This pinion drives the output gear of a micro servo, and it is the most heavily loaded small gear in the train. The output gear has 32 teeth (module 0.3, 25 degrees, centres 6.4 mm) and must turn 3.2 times slower; at stall it pushes back with 256 N along the pitch line. The pinion is fixed on a hardened 1.5 mm pin that runs right through it. It has 5.0 mm between a loose gear below, which is the datum, and a bush face above. The output gear lies from 0.15 to 3.25 mm. A driving wheel 1.55 mm thick sits on the pinion's upper end and brings in 0.44 N m. Grease and speeds up to 460 rpm; 6,000 pinions a year.

Ten teeth of module 0.3 give 3.2:1 and a root circle of 2.52 mm. With a 1.52 mm bore the rim is 0.5 mm thick. That is thin for 256 N, so the pinion is bonded on the pin, which then backs the rim. It is 420 stainless, bored first, hobbed on a mandrel in that bore so the teeth run true to it, and hardened.

The length of 4.9 mm leaves 0.05 mm of play at each end. Full teeth run over the lower 3.35 mm, so they cover the output gear's whole face.

Above that the teeth are turned down from 3.78 to 3.2 mm over 1.55 mm. The driving wheel is pressed on this stub with a matching toothed hole. Its torque passes through the tooth flanks, and the shoulder sets its height. A small countersink at the top leads the pin in.

CAD program (CadQuery, mm):

```python
"""Third pinion. Bonded on the centre pin, which backs its rim and turns with it in the bushes. Its underside lies on z = 0, 0.05 mm above the loose gear that is the datum."""

import math
import cadquery as cq

COVER_H = 4
MIDDLE_H = 15
LEAD_IN = 0.1
MODULE, COUNT, BACKLASH, PRESSURE_ANGLE = 0.3, 10, 0.012, 25
PINION_SHIFT, PINION_ADDENDUM, DEDENDUM, ROOT_FILLET = 0.45, 0.85, 1.25, 0.35  # in modules
END_PLAY = 0.05
RUNNING_PLAY = 0.02
PIN_D = 1.5
BUSH_L = 1.6
GEAR_1_H = 2.1
DIMPLE_DEPTH = 0.3
GEAR_3_FACE = 1.55
STUB_3_D = 3.2
GEAR_ROOM_H = 5.9
GEAR_1_FLOOR = 13.65
DECK_SEAT_DEPTH = 1.25
MIDDLE_Z = COVER_H
TOP_Z = MIDDLE_Z + MIDDLE_H
ROOF_Z = TOP_Z + GEAR_ROOM_H
BUSH_SEAT_DEPTH = BUSH_L - END_PLAY  # the upper bush stands proud of the case's roof, and takes the end thrust
DECK_BUSH_Z = MIDDLE_Z + GEAR_1_FLOOR - DECK_SEAT_DEPTH
ROOF_BUSH_Z = ROOF_Z + BUSH_SEAT_DEPTH
GEARS_TOP = ROOF_BUSH_Z - BUSH_L - END_PLAY
GEAR_1_Z = DECK_BUSH_Z + BUSH_L + END_PLAY - DIMPLE_DEPTH
PINION_3_Z = GEAR_1_Z + GEAR_1_H + END_PLAY
PIN_BORE = PIN_D + RUNNING_PLAY
PINION_3_H = GEARS_TOP - PINION_3_Z

TIP_D = round(MODULE * (COUNT + 2 * (PINION_SHIFT + PINION_ADDENDUM)), 2)
ROOT_D = MODULE * (COUNT + 2 * (PINION_SHIFT - DEDENDUM))


def polar(radius, angle):
    return radius * math.cos(angle), radius * math.sin(angle)


def toothed(first):
    """Involute spur teeth with round roots; the first tooth points at the angle first."""
    pressure, pitch_r, step = math.radians(PRESSURE_ANGLE), MODULE * COUNT / 2, 2 * math.pi / COUNT
    base_r, tip_r, root_r = pitch_r * math.cos(pressure), TIP_D / 2, ROOT_D / 2
    foot_r = max(base_r, root_r + ROOT_FILLET * MODULE)
    thickness = MODULE * (math.pi / 2 + 2 * PINION_SHIFT * math.tan(pressure)) - BACKLASH / 2

    def half(radius):
        roll = math.acos(base_r / radius)
        return thickness / (2 * pitch_r) + math.tan(pressure) - pressure - math.tan(roll) + roll

    flank = [foot_r + (tip_r - foot_r) * share for share in (0, 0.12, 0.35, 0.68, 1)]
    start = math.radians(first)
    plan = cq.Workplane("XY").moveTo(*polar(foot_r, start - half(foot_r)))
    for k in range(COUNT):
        middle = start + k * step
        rising = [polar(r, middle - half(r)) for r in flank]
        falling = [polar(r, middle + half(r)) for r in reversed(flank)]
        plan = (
            plan.threePointArc(rising[1], rising[2])
            .threePointArc(rising[3], rising[4])
            .threePointArc(polar(tip_r, middle), falling[0])
            .threePointArc(falling[1], falling[2])
            .threePointArc(falling[3], falling[4])
            .threePointArc(polar(root_r, middle + step / 2), polar(foot_r, middle + step - half(foot_r)))
        )
    return plan.close()


# What is taken off the pinion's teeth to leave the stub.
turned_down = (
    cq.Workplane("XY", origin=(0, 0, PINION_3_H - GEAR_3_FACE))
    .circle(TIP_D)
    .circle(STUB_3_D / 2)
    .extrude(GEAR_3_FACE)
)

pinion = (
    toothed(90)
    .extrude(PINION_3_H)
    .cut(turned_down)
    .faces(">Z")
    .workplane(origin=(0, 0, PINION_3_H))
    .cskHole(PIN_BORE, PIN_BORE + 2 * LEAD_IN, 90)
)

result = pinion
```
